This member ties the two side beams of a tracked carrier together, just ahead of the drives.

Requirements, measured from the machine's centreline and the beams' tops:
- The beams are 40 mm wide at 770 mm centres; it rests on both.
- A flat deck lies on it, 20 mm up.
- Drive supports meet its rear face from 125 to 280 mm each side; rails meet its front face at 155 and 228 mm.
- Each drive pulls forward with up to 2.5 kN, 78 mm up. In reverse, its torque of up to 138 Nm twists its support the same way. Take all of that twist here.
- Each outer rail presses down with 370 N.
- A 218 mm sprocket turns above each end, its axis 114 mm behind this member's centre and 78 mm up.
- A 150 mm wheel can rise beneath each end until its centre is 62 mm ahead of this member's centre and 65 mm below the beams' tops.
- Outdoor use; 200 a year.

The drives' pull governs this member. Each acts 68 mm above its axis: 2,500 x 0.068 = 170 Nm. In reverse the drive's torque adds 138 Nm, which makes 308 Nm. An open channel resists twist poorly, so I use closed 40 x 20 mm tube, lying flat to meet the deck height. With a 3 mm wall the shear is 308,000 / (2 x 629 x 3) = 82 MPa. The pull also bends it forward between beam and drive support: 2,500 x (385 - 280) = 263 Nm, or 94 MPa. The outer rails add 370 x 157 = 58 Nm of bending, or about 33 MPa. S235 carries all three together: the root of (94 + 33)² + 3 x 82² is about 190 MPa, against a yield of 235 MPa.

The 40 mm width has to pass between sprocket and wheel. With the tube's rounded corners, about 3 mm remains to the sprocket and 4 mm to the risen wheel.

It is sawn square at 810 mm, flush with the outer faces of both beams, and needs no holes: everything is welded to it. It is powder coated with the frame.

The part in CadQuery (millimetres):

```python
"""Rear cross tube.

Z runs across the machine, X forward and Y up. The origin is the tube's centre, 10 mm above the beams' tops.
"""

import cadquery as cq

TRACK_X = 385  # centre plane of each track and side beam
TUBE_W, TUBE_H = 40, 20  # the tube lies flat
HEAVY = (3, 4)  # wall and outer corner radius
BEAM = 40
CROSS_L = 2 * TRACK_X + BEAM

wall, r = HEAVY

bore = (
    cq.Workplane("XY")
    .box(TUBE_W - 2 * wall, TUBE_H - 2 * wall, CROSS_L)
    .edges("|Z")
    .fillet(r - wall)
)
tube = cq.Workplane("XY").box(TUBE_W, TUBE_H, CROSS_L).edges("|Z").fillet(r).cut(bore)

result = tube
```
